A servo motor has to drive a gear wheel that sits unusually far from it. The wheel has 52 teeth, module 3, and is 32 mm wide, from 132 to 164 mm below the motor's face, with its axis 114 mm from the motor's. On the way down, two other wheels of 162 mm outside diameter turn about that same far axis and must not be touched. The motor's shaft has a 39 mm shoulder 6 mm below the face, for the pinion to rest against. From there it is 30 mm in diameter, ends 67 mm below the face, and has an 8 × 7 × 28 mm key and an M10 thread in its end. A journal with a 30 mm plug, 25 mm long, can be pressed into the far end to run in a fixed bearing. The ratio is 52:24, peak torque 80 N·m, speed up to 4,000 rpm, in grease. 100 a year.

At 80 N·m the teeth push with 2.4 kN. Hung 148 mm out on the motor alone, that would put 350 N·m of bending into its shaft, so the pinion is one long sleeve held at both ends: by the motor's shaft at the top and by the journal at the bottom.

Its 24 teeth are 35 mm wide, 130 to 165 mm below the face, and overlap the wheel at both sides. Above them the hub is 56 mm in diameter. The passing wheels leave 114 − 81 = 33 mm from the axis, so a 28 mm radius clears them by 5 mm.

One 30 mm bore runs right through. It fits shaft and journal alike, is ground in one pass, and lets a long screw reach the motor's M10 thread. The keyway is broached along its whole length.

Teeth are hobbed in 16MnCr5 and case-hardened. The flanks are not ground afterwards, which at 15 m/s will cost some noise.

CAD program (build123d, mm):

```python
"""J4 pinion."""

import math
from build123d import *

LEAD_IN = 1
SHAFT, KEY = 30, (8, 7, 28, 4, 3.3)  # DIN 6885 key: width, height, length, depth in shaft and in hub
MODULE = 3
PINION = 24
BACKLASH = 0.15
PINION_FACE = 35
PINION_HUB = 56
PINION_START = 6
J4_PINION_END = 165
CUT = Mode.SUBTRACT


def polar(radius, degrees):
    return radius * math.cos(math.radians(degrees)), radius * math.sin(math.radians(degrees))


def outline(points):
    """A face through corners (x, y) or rounded corners (x, y, radius)."""
    ends = []
    for k, p in enumerate(points):
        here, before, after = (Vector(*q[:2]) for q in (p, points[k - 1], points[(k + 1) % len(points)]))
        if len(p) == 2:
            ends.append((here, None, here))
            continue
        a, b = (before - here).normalized(), (after - here).normalized()
        half = math.acos(a.dot(b)) / 2
        ends.append((here + a * p[2] / math.tan(half), here + (a + b).normalized() * p[2] * (1 / math.sin(half) - 1), here + b * p[2] / math.tan(half)))
    edges = []
    for (start, middle, end), following in zip(ends, ends[1:] + ends[:1]):
        edges += [Edge.make_three_point_arc(start, middle, end)] if middle is not None else []
        edges += [Edge.make_line(end, following[0])] if (end - following[0]).length > 1e-6 else []
    face = Face(Wire(edges))
    return face if face.normal_at().Z > 0 else -face


class Turned(BasePartObject):
    """A profile of (radius, z) or (radius, z, fillet) revolved about z."""

    def __init__(self, profile, mode=Mode.ADD):
        super().__init__(Solid.revolve(outline(profile).rotate(Axis.X, 90), 360, Axis.Z), mode=mode)


class Drum(Turned):
    """A round or a tube from z0 to z1, with broken outer edges if edge is given."""

    def __init__(self, d, z0, z1, bore=0, edge=0, mode=Mode.ADD):
        rim = [(d / 2 - edge, z0), (d / 2, z0 + edge), (d / 2, z1 - edge), (d / 2 - edge, z1)] if edge else [(d / 2, z0), (d / 2, z1)]
        super().__init__([(bore / 2, z0), *rim, (bore / 2, z1)], mode)


class Seat(Turned):
    """A bore below z = 0 with a lead-in."""

    def __init__(self, d, depth):
        super().__init__([(0, 0), (0, -depth), (d / 2, -depth), (d / 2, -LEAD_IN), (d / 2 + LEAD_IN, 0)], CUT)


class Slab(BasePartObject):
    """A rectangle with round corners from z0 to z1, narrowing toward z1 by draft."""

    def __init__(self, x, y, z0, z1, r=0, draft=0, mode=Mode.ADD):
        face = outline([(sx * x / 2, sy * y / 2, r)[:3 if r else 2] for sx, sy in ((1, 1), (-1, 1), (-1, -1), (1, -1))]).translate((0, 0, z0))
        way = Vector(0, 0, z1 - z0)
        super().__init__(Solid.extrude_taper(face if z1 > z0 else -face, way, draft) if draft else Solid.extrude(face, way), mode=mode)


class Teeth(BasePartObject):
    """An involute spur gear from z0 to z1, 20 degrees, with a tooth on +x."""

    def __init__(self, module, count, z0, z1):
        flank, edges = tooth_flank(module, count), []
        at = lambda k, i, side: Vector(*polar(flank[i][0], 360 * k / count + side * flank[i][1]), z0)
        for k in range(count):
            edges += [Edge.make_line(at(k, 0, -1), at(k, 1, -1)), Edge.make_three_point_arc(*(at(k, i, -1) for i in (1, 2, 3))), Edge.make_line(at(k, 3, -1), at(k, 3, 1)),
                      Edge.make_three_point_arc(*(at(k, i, 1) for i in (3, 2, 1))), Edge.make_line(at(k, 1, 1), at(k, 0, 1)), Edge.make_line(at(k, 0, 1), at(k + 1, 0, -1))]
        super().__init__(Solid.extrude(Face(Wire(edges)), Vector(0, 0, z1 - z0)))


def tooth_flank(module, count, backlash=BACKLASH):
    """Radius and half the tooth's angle at the root, the start of the involute, its middle and the tip."""
    pitch = module * count / 2
    base = pitch * math.cos(math.radians(20))
    involute = lambda r: math.tan(math.acos(base / r)) - math.acos(base / r)
    half = lambda r: math.degrees((math.pi * module / 2 - backlash) / (2 * pitch) + involute(pitch) - involute(max(r, base)))
    start = max(base, pitch - module)
    return [(r, half(r)) for r in (pitch - 1.25 * module, start, 0.55 * start + 0.45 * (pitch + module), pitch + module)]


def keyway(d, z0, z1):
    """In a hub, on +x."""
    with Locations(((d / 2 + KEY[4]) / 2, 0)):
        Slab(d / 2 + KEY[4], KEY[0], z0, z1, mode=CUT)


def up(z):
    return Pos(0, 0, z)


ABOVE = (0, 0, 1)


def way(frame, local=ABOVE):
    return [round(v, 7) for v in (frame * Pos(local)).position - frame.position]


end = J4_PINION_END

with BuildPart() as gear:
    Teeth(MODULE, PINION, -end, PINION_FACE - end)
    Drum(PINION_HUB, PINION_FACE - end, -PINION_START)
    with Locations(up(-PINION_START)):
        Seat(SHAFT, end)
    keyway(SHAFT, -end, 0)

result = gear.part
```
